An underwater vehicle is trimmed with identical weights bolted low on its frame. Students move them by hand between seats.

- Mass: at least 0.5 kg each.
- Every seat is a flat 10 mm plate with two holes for M6 screws, 40 mm apart on a level line. The screws are 20 mm long and have 1.6 mm washers.
- Seats follow each other at 74 mm along that line.
- On some seats a round hull passes 23 mm from the plate's face. On others the ground is 29 mm below the screw line.
- It hangs in fresh and sea water, and is knocked on jetties.
- 20 a year.

The 23 mm beside the hull sets the thickness, so the metal has to be dense. Plain steel would rust at every knock, and lead is soft and unpleasant to handle. Stainless 316 needs no coating.

A piece 72 mm long, sawn from 50 x 20 mm bar, weighs 0.57 kg. It leaves 2 mm to its neighbour, 3 mm to the hull and 4 mm to the ground.

After plate and washer, 8.4 mm of each screw is left. The two M6 holes are tapped 11 mm deep, so the screws clamp before they reach the end of the thread. The drill goes 14 mm deep and stops short of the far face. Tumbling dulls the sawn edges for the hands that move it, and the block is then passivated.

The part in OpenSCAD (millimetres):

```openscad
// Ballast weight.

$fn = 96;

ballast_l = 72;
ballast_h = 50;
ballast_t = 20;
ballast_pitch = 40;
ballast_tap_l = 11;
ballast_drill_l = 14;

eps = 0.01;

// A blind hole that ends in the drill's point, entering at z = 0 toward -z.
module drilled(d, depth) {
    rotate_extrude()
        polygon([[0, eps], [d / 2, eps], [d / 2, -depth], [0, -depth - 0.3 * d]]);
}

module tapped_hole(d, pitch, tap_l, drill_l) {
    drilled(d - pitch, drill_l);
    translate([0, 0, -tap_l])
        cylinder(d = d, h = tap_l + eps);
}

difference() {
    translate([-ballast_l / 2, -ballast_h / 2, -ballast_t])
        cube([ballast_l, ballast_h, ballast_t]);
    for (x = [-ballast_pitch / 2, ballast_pitch / 2])
        translate([x, 0, 0])
            tapped_hole(6, 1, ballast_tap_l, ballast_drill_l);
}
```
